Four discharge holes of a vacuum pump, 14 mm across at 22 mm pitch in a flat iron face, need a one-way valve that opens and shuts by itself 72 times a second in hot, oily gas. The holes' row lies 33 mm from a parallel row of three M5 screws at 33 mm pitch, centred on the same line; the pocket around them is 104 mm long and reaches 11 mm behind the screw row and 47 mm ahead of it. Above the valve sits a stop that is flat to 9 mm past the screw row and then curves away at 122 mm radius through 12°; shut, the valve holds 1.5 bar, and 1,200 are needed a year.

One strip of 301 spring steel does the work of valve and spring. Each hole gets its own finger, 18 mm wide with a round tip, which overlaps the hole by 2 mm all round. A common strip 14 mm wide joins the fingers under the screws.

Thickness is a balance. At 0.3 mm, a finger rolled onto the stop sees 193,000 × 0.15 / 122 = 237 MPa; at 0.5 mm it would see 395 MPa at every beat. Shut over a hole, 0.3 mm carries 1.24 × 0.15 × (7 / 0.3)² = 101 MPa.

The fingers meet the strip in 1.5 mm radii that end 8.5 mm from the screw row. They lie under the flat part of the stop, so bending starts beyond them. The blank is laser cut, and electropolishing smooths the cut edges, where fatigue cracks would start.

The part in CadQuery (millimetres):

```python
"""Reed."""

import cadquery as cq

OUTLET_Y = 22
OUTLETS = (-33, -11, 11, 33)
REED_T, REED_W, REED_Y, REED_SCREWS, REED_ROOT, REED_BACK = 0.3, 18, -11, (-33, 0, 33), 7, 7
REED_L, REED_SPAN = OUTLET_Y - REED_Y + REED_W / 2, 2 * OUTLETS[-1] + REED_W

spine = (
    cq.Workplane("XY")
    .rect(2 * REED_BACK, REED_SPAN)
    .extrude(REED_T)
    .edges("|Z and <X")
    .fillet(2)
)

# each petal starts inside the spine and runs out to REED_L
petals = (
    cq.Workplane("XY")
    .pushPoints([((REED_L - REED_BACK / 2) / 2, z) for z in OUTLETS])
    .slot2D(REED_L + REED_BACK / 2, REED_W)
    .extrude(REED_T)
)

result = (
    spine.union(petals)
    .edges("|Z")
    .edges(
        cq.selectors.BoxSelector(
            (REED_ROOT - 0.1, -OUTLETS[-1], -1), (REED_ROOT + 0.1, OUTLETS[-1], 1)
        )
    )
    .fillet(1.5)
    .faces(">Z")
    .workplane(origin=(0, 0, 0))
    .pushPoints([(0, z) for z in REED_SCREWS])
    .hole(2 * 2.75)
)
```
